The frame of a robot's wire feeder carries the welding current, up to 350 A at 16 to 36 V. It is bolted to an earthed steel tray. Design what lies between them.

From the tray's rear edge, x forward, y from its middle:
- Tray: 286 mm long, 124 mm wide, 3 mm thick, flat. The heads of its own four screws, 8.5 mm across and 5 mm high, stand on it at x = 90 and 215, y = ±49.
- Feeder base: flat, from x = 34 to 262 and y = −32 to 38, with a round boss, 23 mm across, about the screw at (53, 30).
- Three screws at (53, −19), (53, 30) and (226, −20). Each runs in a 9 mm insulating bush that reaches 5 mm below the feeder's base, and clamps with 9 kN against a nut, 11 mm across, that is pressed into the tray from below.
- Outside the bushes, live and earthed metal must stay at least 5 mm apart, also where metal dust settles along the edges.
- The feeder must not work loose.
- Some spatter and oil; 400 robots a year, one in each.

A flat plate of glass epoxy FR4, 6 mm thick, keeps the metals apart and is just deeper than the 5 mm that the bushes reach down. So each screw is sheathed almost to the tray, and the bush doesn't bottom on the steel.

The plate is 240 by 82 mm, 6 mm larger than the feeder's rectangle on every side. Dust would have to bridge that 6 mm ledge and then the 6 mm edge, 12 mm in all. At the boss, which reaches y = 41.5, the ledge is 2.5 mm and the path 8.5 mm. It is shortest beside the tray's screws at y = 49, whose heads stand 0.75 mm from the plate and 5 mm up its edge: once dust fills that gap, 6 mm of ledge and 1 mm of edge are left, 7 mm in all, still above the 5 mm asked.

Creep would loosen the screws, so I check the pressure where it is highest, round each screw. From the 11 mm nut the force spreads through 3 mm of tray to a ring 17 mm across, less the 9.2 mm hole: 9 kN over 160 mm² is 56 MPa, nearly three times the 20 MPa or so that acetal bears for long. So in acetal the feeder would work loose. Glass epoxy FR4 bears over 300 MPa, more than five times the pressure here, and hardly creeps. It also takes up no oil and little water, unlike nylon.

Three 9.2 mm holes fit the bushes, and the corners are rounded to 5 mm. It is milled from sheet, since a laser would char the edges of glass epoxy, and char conducts. Acetal does burn, and spatter can reach the ledge; FR4 goes out by itself.

CAD program (CadQuery, mm):

```python
"""Feeder insulator."""

import cadquery as cq

FEEDER_NUTS = [(53, -19), (53, 30), (226, -20)]
INSULATOR = 6  # glass epoxy FR4, since acetal would creep under the screws
BUSH_HOLE = 9.2

result = (
    cq.Workplane("XY")
    .box(268 - 28, 44 + 38, INSULATOR, centered=False)
    .translate((28, -38, 0))
    .edges("|Z")
    .fillet(5)
    .faces(">Z")
    .workplane(origin=(0, 0, 0))
    .pushPoints(FEEDER_NUTS)
    .hole(BUSH_HOLE)
)
```
